A robot's spring balancer pulls on a rod, and its springs stay loaded at 19 kN even at rest. When the rod is unpinned, something on it must catch that load before the piston reaches the rear lid. That is this part's job.

Measure from the rod's shoulder, where Ø50 steps down to an M24 thread. The rod's eye screws on to the thread, and its flat face must end up 56.55 mm from the shoulder. On the other side, 7 mm behind the shoulder, is the fixed steel ring that can take the load: Ø80 outside, with a Ø60 rubber wiper in its middle that ends flush with the ring's face and must not be pressed. The housing's Ø80 bore continues from that ring to 11 mm ahead of the shoulder.

In service the gap to the ring shrinks to 2.4 mm and must never close. The part is exposed to coolant. We need 150 a year.

A flanged sleeve fills the space between shoulder and eye, and the eye clamps it there. Its length, 56.55 mm, sets the eye's position, so no separate adjustment is needed.

The flange is Ø74 and 8 mm thick. That clears the Ø80 bore by 3 mm all round and still overlaps the steel ring outside the wiper. After chamfers the contact runs from about Ø61 to Ø73, so 19 kN presses with 19,000 / 1,260 = 15 MPa.

A plain flat face would also cover the wiper, with no gap: one that stands even 0.2 mm proud of the ring would be pressed first. So the flange's face has a recess 0.5 mm deep from Ø50 to Ø61, which takes nothing from the contact on the ring. It leaves the flange's root 7.5 mm thick. There the same load, 8.5 mm out, bends it to about 110 MPa, which C45 carries without hardening.

The flange starts level with the rod's shoulder, so the 7 mm gap is kept whole. Beyond it the sleeve is Ø50 like the rod. The bore is 24.1 mm, a loose fit over the thread.

The part is turned from bar in C45, with zinc plating against coolant.

The part in CadQuery (millimetres):

```python
"""Rod collar."""

import cadquery as cq

SHOULDER_X, SHOULDER_Z = 355, 610
SHOULDER = cq.Vector(SHOULDER_X, 0, SHOULDER_Z)
LEAD = 0.5  # lead-in chamfer
PILOT_PLAY = 0.1

BALANCER_Y = -218
TRUNNION = cq.Vector(-359, BALANCER_Y, 612)

ROD_EYE = cq.Vector(-225, BALANCER_Y, -37)
ROD_PIN = SHOULDER + ROD_EYE
ROD_SPAN = (ROD_PIN - TRUNNION).Length
BARREL_X = (-277, 357)
FRONT_WALL = 26
ROD_D = 50
ROD_THREAD = 24
EYE_LENGTH = 88
SEAT_HUB, SEAT_PILOT = 80, (80, 8)  # from the hub's end to the barrel's front wall; diameter and length in that wall
SEAT_X, SEAT_LENGTH = BARREL_X[1] - FRONT_WALL - SEAT_HUB, SEAT_HUB + SEAT_PILOT[1]
COLLAR_GAP = 7
COLLAR_X = SEAT_X + SEAT_LENGTH + COLLAR_GAP
COLLAR_LENGTH = round(ROD_SPAN - EYE_LENGTH - COLLAR_X, 2)
FLANGE_D, FLANGE_LENGTH = SEAT_PILOT[0] - 6, 8
RECESS_D, RECESS_DEPTH = 61, 0.5  # in the flange's face, so that it lands on the steel ring and not on the wiper

collar = (
    cq.Workplane("XY")
    .circle(FLANGE_D / 2)
    .extrude(FLANGE_LENGTH)
    .edges("%CIRCLE")
    .chamfer(LEAD)
    .faces(">Z")
    .workplane()
    .circle(ROD_D / 2)
    .extrude(COLLAR_LENGTH - FLANGE_LENGTH)
    .faces(">Z")
    .workplane()
    .hole(ROD_THREAD + PILOT_PLAY)
)

# Lead-in chamfers on the rod's end and at both ends of the bore
collar = collar.faces(">Z").edges("%CIRCLE").chamfer(LEAD)
collar = collar.faces("<Z").edges(cq.selectors.RadiusNthSelector(0)).chamfer(LEAD)

wiper_recess = cq.Workplane("XY").circle(RECESS_D / 2).circle(ROD_D / 2).extrude(RECESS_DEPTH)

result = collar.cut(wiper_recess)
```
